Our dispenser draws reagent through a telescopic filling tube, and this is its fixed upper half. It must suit bottles 140 to 210 mm deep.

Depths count from the bottle's rim. At the top it goes over the inlet valve's nipple, which starts under a hexagon at 8 mm and ends at 18.5 mm. The nipple is 5.2 mm in diameter with a 5.5 mm barb. The lower end takes a bush with an 8 mm spigot of the same two diameters; the bush's body hangs 10 mm below this part, with its sealing bead 1 mm below.

The sliding half has a 6.6 mm bore and is 118 mm long to its point. It runs outside this part, up to the hexagon, and moving it pulls with roughly 7 N. Suction can't exceed 1 bar.

Concentrated acids and 30% peroxide, 15 to 40 °C; no metals may enter them. 3,000 yearly.

Length is the main decision here. At 108 mm the tube ends 116 mm below the rim and the bush 126 mm, so the closed-up assembly enters a 140 mm bottle. With the sliding half drawn down to the bush's bead it reaches 117 + 118 = 235 mm, beyond the 210 mm asked.

FEP is inert to the reagents, adds no metals and comes as extruded tube that only needs cutting. It also stretches enough to go over barbs. The 5 mm bore grips the 5.2 mm nipples and gives by 0.5 mm at the barbs, so no clips are needed.

The outside is 6 mm, which leaves 0.3 mm all round inside the sliding half, less over the barbs. The 0.5 mm wall is enough: 7 N over 8.6 mm² is 0.8 MPa, and a full bar of suction gives 0.1 x 3 / 0.5 = 0.6 MPa.

The part in FreeCAD (millimetres):

```python
"""Inner tube. z = 0 is its lower end, 116 mm below the bottle's rim, and Z points up."""

import FreeCAD as App
import Part
from FreeCAD import Vector

FILL_D = 6
FILL_WALL = 0.5
FILL_L = 108

d = FILL_D
wall = FILL_WALL
length = FILL_L

tube = Part.makeCylinder(d / 2, length)
bore = Part.makeCylinder(d / 2 - wall, length)

result = tube.cut(bore)
Part.show(result)
```
